This plate sits under a conveyor beam and holds the bearing of an upright chain-drive shaft. Below it hangs the gearmotor.

Datum is the shaft's axis and the beam's underside. The beam is a steel tube 150 wide with an 8 mm wall and corners rounded to 12 mm. The shaft is 30 mm in diameter where it passes. The bearing housing is 95 square with a 14 mm flange, and bolts on from below with four M10 on a 70 mm square. Two upright webs, 8 thick and 110 wide across the beam, are welded to your underside, centred 70 either side of the axis along the beam. They carry a 25 kg gearmotor and its torque, 54 N m rated and 108 peak.

The chain loads the bearing sideways with about 1.8 kN. Quantity: 80 a year.

The beam's wall is only 8 mm, thin for M10 threads that hold a loaded bearing. A 15 mm plate welded under it gives the bolts proper depth: an M10 x 25 through the 14 mm flange has 11 mm in the thread.

S235 welds to both tube and webs. The outline is a plain rectangle, laser-cut, and the bearing holes are tapped. Along the beam it is 160 long, which leaves 6 mm outside each web for a fillet weld. Across the beam it is 120, so there is 15 mm of tube on either side, and 5 mm beyond the webs' ends. Only the first 3 mm of the tube beside the plate is flat, but a 5 mm fillet weld still fits: at its toe the rounded corner has dropped by just 0.2 mm.

The 32 mm centre hole clears the shaft by 1 mm all round. The webs' inner faces are 132 apart, so the 95 mm housing goes in between with over 18 mm to spare on each side.

CAD program (CadQuery, mm):

```python
"""Bearing plate. z = 0 is its underside, where the bearing bolts on; the beam's underside lies at z = 15."""

import cadquery as cq

UCF_HOLES = [(x, y) for x in (-35, 35) for y in (-35, 35)]
PAD_T = 15

result = (
    cq.Workplane("XY")
    .rect(160, 120)
    .extrude(PAD_T)
    .faces(">Z")
    .workplane(origin=(0, 0, PAD_T))
    .hole(32)
    .pushPoints(UCF_HOLES)
    .hole(10)
)
```
